Needed: the middle length of a spray boom that carries liquid inside it, under a crop-spraying aircraft. Twelve a year.

Positions are measured along the boom from the aircraft's middle.

- Bought fittings all suit 20 mm tube: compression unions at both ends, whose 2 mm inner webs are centred at ±945 mm, and clamp-on nozzles.
- Nozzles at ±215.5 and ±646.5 mm, spraying straight down. Each needs a 7 mm opening and takes 1 l/min at 3 bar. The liquid comes in through both unions.
- Two brackets grip the boom at ±485 mm, over 44 mm each.
- Hose carriers are bonded on at ±575 and ±870 mm.
- With liquid, nozzles and hose the boom weighs about 1 kg per metre, and a hard landing multiplies that by 4.7.
- Crop chemicals inside and out; rinsed daily.

The fittings fix the outside at 20 mm, which leaves material and wall to choose. Plastic tube would sag between the brackets, and aluminium would corrode in fertiliser and copper sprays. I take 304 stainless with a 0.8 mm wall.

Between the brackets the span is 970 mm. At 4.7 g, 46 N/m × 0.97² / 8 gives 5.4 N m, or 24 MPa on a section modulus of 223 mm³. At the edges of the inner ports it peaks at about 60 MPa, still far below the steel's yield.

The bore of 18.4 mm is generous. Two litres a minute come in at each end, at about 0.13 m/s, so all four nozzles see practically the same pressure.

The tube is sawn to 1,888 mm, so that its ends meet the webs of the unions. Four 7 mm ports are drilled in one line through the lower wall only. In line, they keep every nozzle pointing the same way.

The model, in CadQuery:

```python
"""Boom centre."""

import cadquery as cq

BOOM_D = 20
BOOM_WALL = 0.8
BOOM_JOINTS = (945, 2145, 2405)
COUPLER_WEB = 2
NOZZLE_PITCH = 431
NOZZLE_COUNT = 12
NOZZLE_HOLE = 7
FEED_X = 1290
NOZZLE_X = [(k - (NOZZLE_COUNT - 1) / 2) * NOZZLE_PITCH for k in range(NOZZLE_COUNT)]
BOOM_SECTIONS = {"centre": (COUPLER_WEB / 2 - BOOM_JOINTS[0], BOOM_JOINTS[0] - COUPLER_WEB / 2),
                 "middle": (BOOM_JOINTS[0] + COUPLER_WEB / 2, BOOM_JOINTS[1] - COUPLER_WEB / 2), "tip": (BOOM_JOINTS[1] + COUPLER_WEB / 2, BOOM_JOINTS[2])}


def boom_ports(section):
    """x of each port of a boom section, and whether it faces up (1) or down (-1)."""
    start, end = BOOM_SECTIONS[section]
    return [(x, up) for x, up in [(FEED_X, 1)] + [(x, -1) for x in NOZZLE_X] if start < x < end]


section = "centre"

start, end = BOOM_SECTIONS[section]
tube = (
    cq.Workplane("YZ")
    .workplane(offset=start)
    .circle(BOOM_D / 2)
    .circle(BOOM_D / 2 - BOOM_WALL)
    .extrude(end - start)
)
ports = (
    cq.Workplane("XY")
    .pushPoints([(x, 0, up * BOOM_D / 2) for x, up in boom_ports(section)])
    .circle(NOZZLE_HOLE / 2)
    .extrude(BOOM_D / 4, both=True)
)

result = tube.cut(ports)
```
